- Carries the upright spindle of a washer's turntable and keeps water out of the drive below.
- Datum: top of the channel on which it is welded.
- Bearings: 40 x 80 x 18 mm at 20 to 38 mm up, and 50 x 90 x 20 mm at 114 to 134 mm. The spindle's collar rests on the upper one.
- A 60 x 90 x 10 mm shaft seal goes above them.
- A 73.95 mm spigot, which centres the gearmotor, enters from below to 12 mm above the datum and must run true with the bearings.
- The wet chamber's floor is welded round the housing about 72 mm up; the turning hub starts at 155 mm.
- Load: 4.5 kN down and a tilting moment of 1.05 kN·m.
- Hot alkaline spray outside.
- 60 a year.

The tilt sets the bearings against each other: 1,050 / 0.095 = 11 kN sideways on each. A one-piece turned sleeve of 304, 110 mm outside and 150 mm high, takes this with 15 mm of wall at the lower seat and 10 mm at the upper. It ends 5 mm below the hub and well above the wet floor.

The upper bearing sits on a shoulder at 114 mm under a circlip, so it carries the weight. The lower seat is 22 mm long for an 18 mm bearing, and the 2 mm at each end lets that bearing find its own height.

The upper bore runs on to the top at 90 mm and takes the seal as well. Below, a 74 mm neck receives the spigot. Neck and both seats are bored in one chucking, which keeps gearmotor and bearings in line. How far the later welds pull the seats is still to be tested. Chamfers of 1 mm lead the parts in.

The model, in OpenSCAD:

```openscad
// Bearing housing.

$fn = 192;

HOUSING = 110;
HOUSING_HIGH = 150;
HOUSING_NECK = 74;
UPPER_BEARING = [50, 90, 20];  // 6210
UPPER_Z = 114;
LOWER_BEARING = [40, 80, 18];  // 6208
LOWER_Z = 20;
BORE_GROOVE = [93.5, 3.15];
CHAMFER = 1;
eps = 0.01;

upper = UPPER_BEARING[1];
wide = UPPER_BEARING[2];
lower = LOWER_BEARING[1];
narrow = LOWER_BEARING[2];
groove = BORE_GROOVE[0];
slot = BORE_GROOVE[1];

top = HOUSING_HIGH + eps;

// [diameter, low, high]
bore = [
    [HOUSING_NECK, -eps, top],
    [lower - 0.01, LOWER_Z - 2, top],
    [lower + 2, LOWER_Z + narrow + 2, top],
    [upper - 0.01, UPPER_Z, top],
    [groove, UPPER_Z + wide, UPPER_Z + wide + slot]
];

module body() {
    hull() {
        cylinder(d = HOUSING, h = HOUSING_HIGH - CHAMFER);
        cylinder(d = HOUSING - 2 * CHAMFER, h = HOUSING_HIGH);
    }
}

// Countersink for the rim of a bore of diameter d, opening upwards at z = 0
module rim_chamfer(d) {
    translate([0, 0, -CHAMFER - eps])
        cylinder(r1 = d / 2 - eps, r2 = d / 2 + CHAMFER + eps, h = CHAMFER + 2 * eps);
}

difference() {
    body();

    for (b = bore)
        translate([0, 0, b[1]])
            cylinder(d = b[0], h = b[2] - b[1]);

    translate([0, 0, HOUSING_HIGH])
        rim_chamfer(upper - 0.01);
    mirror([0, 0, 1])
        rim_chamfer(HOUSING_NECK);
}
```
